- If a robot's turning base overruns, this piece must help to stop it by absorbing 7 kJ once. It may be ruined and replaced.
- Datum: its pivot, a horizontal shoulder screw 25 mm in diameter that bears up to 240 kN.
- It hangs from the pivot in a slot 40 mm wide and swings 30° each way. There a rounded ledge meets its flank 50 mm from the pivot.
- A fixed lug strikes it from either side. The lug lies between 104 and 144 mm below the pivot.
- Above the pivot there is 50 mm of room; below it, 185 mm.
- It must swing freely in normal work, in a dusty hall.
- 300 a year, plus spares.

Bending steel absorbs much energy in little space, so the pin itself is the absorber. Once the lug has laid it on a ledge, it bends there.

S355 plate 38.1 mm thick fits the 40 mm slot with 1.9 mm of play. At 55 mm width its section yields fully at 38.1 × 55² / 4 × 345 = 9.94 kNm, as S355 of this thickness is rated at 345 MPa. Absorbing 7 kJ then takes 7 / 9.94 = 0.704 rad, a bend of 40.3°. This hand sum needs a crash test.

The moment also loads the pivot: 9.94 kNm over 50 mm is 199 kN. The screw's 240 kN leaves a fifth for steel that hardens or exceeds its rated strength. The frame's designer is asked to set each ledge 0.5 mm further out than for a 54 mm pin, so that it still meets the flank at 30°, 50 mm from the pivot. Otherwise the pin would bear on it nearer the pivot, and load the screw more.

The round ends are 155 mm apart, so that the pin hangs 182.5 mm deep in the 185 mm of room. Swung by 30°, it still reaches 155 × cos 30° + 27.5 = 162 mm down, past the lug's lower edge.

Bent by 40.3° more at the ledge, it reaches 50 × cos 30° + 105 × cos 70.3° + 27.5 = 106 mm down, and the lug's upper edge lies at 104 mm. The lug slips under it only at a bend of 41.6°, after 9.94 × 0.726 = 7.2 kJ. A pin 54 mm wide, with its round ends 140 mm apart, would need a bend of 42° and then reach only 98 mm down: the lug would slip under it at 38°, after 9.6 × 0.663 = 6.4 kJ of the 7 kJ.

The outline is plasma-cut, and only the 25.5 mm eye is drilled. Both flanks are alike, as it is struck from either side.

The model, in CadQuery:

```python
"""Stop pin. The origin is its pivot, on one face of the plate; y points down along the hanging pin, and z along the screw."""

import cadquery as cq

STOP_LENGTH, STOP_WIDTH, STOP_THICK = 155, 55, 38.1  # bent by 7 kJ, it still reaches past the lug's upper edge
STOP_SCREW = (25, 80, 20, 27)  # ISO 7379: shoulder, its length, thread, its length
STOP_EYE = STOP_SCREW[0] + 0.5

blank = (
    cq.Workplane("XY")
    .center(0, STOP_LENGTH / 2)
    .slot2D(STOP_LENGTH + STOP_WIDTH, STOP_WIDTH, 90)
    .extrude(STOP_THICK)
)

result = blank.faces("<Z").workplane(origin=(0, 0, 0)).hole(STOP_EYE)
```
